We need the lower half of a two-blade folding propeller's hub. Heights are from the motor's top face.

The motor offers a 10 mm pilot, 3 mm high, and four M3 threads on a 23 mm circle. Each blade has an eye 10 mm high and 22 mm across. With a washer and a spring it fills 11 mm, and it swings on a 6 mm shoulder screw 28 mm from the axis. The screw's shoulder is 16 mm long, its thread M5 x 6. It comes down through a 3 mm top plate that is fixed to your part by two M3 screws at 6.5 mm either side of the axis, square to the line of the pivots.

At 6,000 rpm each blade pulls outward with 2.3 kN. The propeller is balanced complete, then screwed to the motor without being opened. Outdoor use. Make 600 a year.

Two pulls of 2.3 kN act in opposite directions, and the screw is held both here and in the plate. This side takes about half, 1.2 kN. 7075-T6, milled from flat bar, carries that in a small part.

The body is 8 mm thick: a 32 mm middle with tangents to two 17 mm eyes. Each eye has a 6 mm pocket, 2 mm deep, for the shoulder. Bearing pressure there is 1,200 / (6 x 2) = 100 MPa, and the M5 thread below carries no shear from the blade.

A rib, 22 x 7 mm, rises 11 mm in the middle. It sets the gap for the blades and takes the plate's two screws in blind M3 holes. Beside it, four 6 mm wells let the motor screws down to a 3 mm floor, so the finished propeller goes on whole. The pilot bore is 10.05 mm and 3.5 deep, cut in the second set-up with the seat.

CAD program (build123d, mm):

```python
"""Propeller hub."""

import math
from build123d import *

CLEAR = {2.2: 2.5, 2.5: 2.9, 3: 3.4, 4: 4.5, 5: 5.3}  # clearance holes by screw size
BLIND_M3 = 9
SHOULDER_SEAT = 2
PROP_PCD = 23
SHAFT_D = 10
SHAFT_PILOT = 3
BLADE_PIVOT = 28
ROOT_H = 10
BLADE_PIN = 6
BLADE_BOLT = 5
BLADE_WASHER = (6.2, 16, 0.5)
BLADE_SPRING = (6.3, 12, 0.5)
PROP_HUB_D, PROP_HUB_T, PROP_END_D, PROP_RIB, PROP_HUB_FLOOR = 32, 8, 17, (22, 7), 3
PROP_PILOT = (SHAFT_D + 0.05, SHAFT_PILOT + 0.5)
PROP_GAP = ROOT_H + BLADE_WASHER[2] + BLADE_SPRING[2]
PROP_PLATE_SCREW_X = 6.5
PROP_ACCESS_D = 6
UP = (Align.CENTER, Align.CENTER, Align.MIN)
DOWN = (Align.CENTER, Align.CENTER, Align.MAX)
CUT = Mode.SUBTRACT


def polar(r, angle):
    return r * math.cos(math.radians(angle)), r * math.sin(math.radians(angle))


def bolt_circle(d, count=4, first=45):
    return [polar(d / 2, first + 360 / count * k) for k in range(count)]


def at_z(z):
    return Plane.XY.offset(z)


def rims(builder, d):
    return builder.edges().filter_by(GeomType.CIRCLE).filter_by(lambda e: abs(e.radius - d / 2) < 0.001)


def lozenge(d):
    """A middle circle of d and the two blade eyes, joined by tangents."""
    slant = math.degrees(math.asin((d - PROP_END_D) / 2 / BLADE_PIVOT))
    (ax, ay), (bx, by) = polar(d / 2, slant), polar(PROP_END_D / 2, slant)
    with BuildSketch() as outline:
        with BuildLine():
            for s in (1, -1):
                ThreePointArc((s * ax, -ay), (s * d / 2, 0), (s * ax, ay))
                ThreePointArc((bx, s * (BLADE_PIVOT + by)), (0, s * (BLADE_PIVOT + PROP_END_D / 2)), (-bx, s * (BLADE_PIVOT + by)))
                for t in (1, -1):
                    Line((s * ax, t * ay), (s * bx, t * (BLADE_PIVOT + by)))
        make_face()
    return outline.sketch


plan = lozenge(PROP_HUB_D)
with BuildPart() as hub:
    extrude(plan, PROP_HUB_T, dir=(0, 0, 1))
    with BuildSketch(at_z(PROP_HUB_T)):
        SlotOverall(*PROP_RIB)
    extrude(amount=PROP_GAP)
    Cylinder(PROP_PILOT[0] / 2, PROP_PILOT[1], align=UP, mode=CUT)
    chamfer(rims(hub, PROP_PILOT[0]).sort_by(Axis.Z)[0], 0.3)
    with Locations(at_z(PROP_HUB_FLOOR)), Locations(*bolt_circle(PROP_PCD)):  # propeller seat: four M3 on 23
        Cylinder(PROP_ACCESS_D / 2, PROP_HUB_T, align=UP, mode=CUT)
        Hole(CLEAR[3] / 2)
    with Locations(at_z(PROP_HUB_T)), GridLocations(0, 2 * BLADE_PIVOT, 1, 2):
        CounterBoreHole(BLADE_BOLT / 2, BLADE_PIN / 2, SHOULDER_SEAT)
    with Locations(at_z(PROP_HUB_T + PROP_GAP)), GridLocations(2 * PROP_PLATE_SCREW_X, 0, 2, 1):
        Cylinder(1.5, BLIND_M3, align=DOWN, mode=CUT)

result = hub.part
```
